- The middle piece of a robot's waist joint. It rolls ±20° on two posts below, and the torso pitches ±30° on it.
- Datum: the point where both axes cross; x fore-aft, y across, z up.
- Roll pivots on the x axis: the bearings' inner rings end at x ±42. Pitch pivots on the y axis: they end at y ±29.
- Each ring is held by a 10 mm shoulder screw with an M8 thread that reaches 10 mm in.
- The posts' inner faces are at x ±43, the torso's cheeks at y ±30.
- The base below has its top at z −38 and doesn't roll.
- A 7 mm cable rises through the centre and must not be pinched.
- Load on each pivot: 1.3 kN vertical, from 150 N m of pitch torque over a 64 mm lever plus the upper body. Waist yaw adds 1.2 kN level at the pitch pivots and 0.9 kN at the roll pivots.
- 100 a year, for indoor use.

The bearings fix the outside at 84 × 58 mm; what remains is to hold four threads and let the cable through. I mill it from a block of 7075, which is light and holds an M8 thread well.

Each thread is 12 mm deep, one and a half diameters, and drilled to 14.5. That sets the walls: 15.5 mm at the pitch pivots and 17 mm at the roll pivots. The 118° point of the 6.75 mm drill goes 2 mm deeper, to 16.5: it stays within the wall at the roll pivots, but breaks 1 mm into the cable's opening at the pitch pivots. Those two holes are drawn blind; they must be drilled right through and deburred at the opening. Their screws still end 5.5 mm short of it.

The opening is then 50 × 27 mm. At 20° of roll a straight cable stands 27 × tan 20° = 10 mm off centre at the bottom edge. A sharp edge would just touch it there, and chafe through the sheath as the waist rolls, so the opening's lower edge is rounded to a 3 mm radius. The round's centre lies 16.5 mm out and 24 mm down, which leaves the straight cable 16.5 × cos 20° − 24 × sin 20° − 3 − 3.5 = 0.8 mm of room; one that bows further bears on the round and isn't pinched.

The underside is at z −27. Rolled by 20°, its lower edge comes down to 27 × cos 20° + 29 × sin 20° = 35.3 mm, 2.7 mm above the base. Above z 14 the block continues as a 4 mm rim up to z 44. Inside corners have 8.5 mm radii for a long cutter.

The part in FreeCAD (millimetres):

```python
"""Gimbal block."""

import FreeCAD as App
import Part
from FreeCAD import Vector

PITCH = {2.5: 0.45, 3: 0.5, 4: 0.7, 5: 0.8, 6: 1.0, 8: 1.25}


def rounded_block(length, width, radius, z0, z1):
    """A block from z0 to z1, centred on the z axis, with rounded upright edges."""
    box = Part.makeBox(length, width, z1 - z0, Vector(-length / 2, -width / 2, z0))
    upright = [e for e in box.Edges if abs(e.CenterOfMass.z - (z0 + z1) / 2) < 0.001 and abs(e.Length - (z1 - z0)) < 0.001
               and abs(e.Vertexes[0].Z - e.Vertexes[1].Z) > 0.001]
    return box.makeFillet(radius, upright)


def thread(shape, origin, way, d, depth):
    """A blind tapped hole in a face that looks along way; it is drilled two pitches deeper."""
    shape = shape.cut(Part.makeCylinder(d / 2, depth, origin, -way))
    drill = round(d - PITCH[d], 2)
    return shape.cut(Part.makeCylinder(drill / 2, 2 * PITCH[d], origin - way * depth, -way))


# The shoulder screws of the waist
WAIST_PIVOT_THREAD, WAIST_PIVOT_REACH = 8, 10
GIMBAL_X, GIMBAL_Y, GIMBAL_Z = 42, 29, (-27, 44)
ROLL_PIVOTS = [(Vector(way * GIMBAL_X, 0, 0), Vector(way, 0, 0)) for way in (1, -1)]
PITCH_PIVOTS = [(Vector(0, way * GIMBAL_Y, 0), Vector(0, way, 0)) for way in (1, -1)]

block = rounded_block(2 * GIMBAL_X, 2 * GIMBAL_Y, 3, *GIMBAL_Z)
block = block.cut(rounded_block(50, 27, 8.5, *GIMBAL_Z))  # the harness rises here

# the harness leans toward this edge as the waist rolls
harness_edges = [
    e for e in block.Edges
    if abs(e.CenterOfMass.z - GIMBAL_Z[0]) < 0.001
    and abs(e.CenterOfMass.x) < 25.1
    and abs(e.CenterOfMass.y) < 13.6
]
block = block.makeFillet(3, harness_edges)

block = block.cut(rounded_block(2 * GIMBAL_X - 8, 2 * GIMBAL_Y - 8, 8.5, 14, GIMBAL_Z[1]))

for origin, way in ROLL_PIVOTS + PITCH_PIVOTS:
    block = thread(block, origin, way, WAIST_PIVOT_THREAD, WAIST_PIVOT_REACH + 2)

result = block.removeSplitter()
Part.show(result)
```
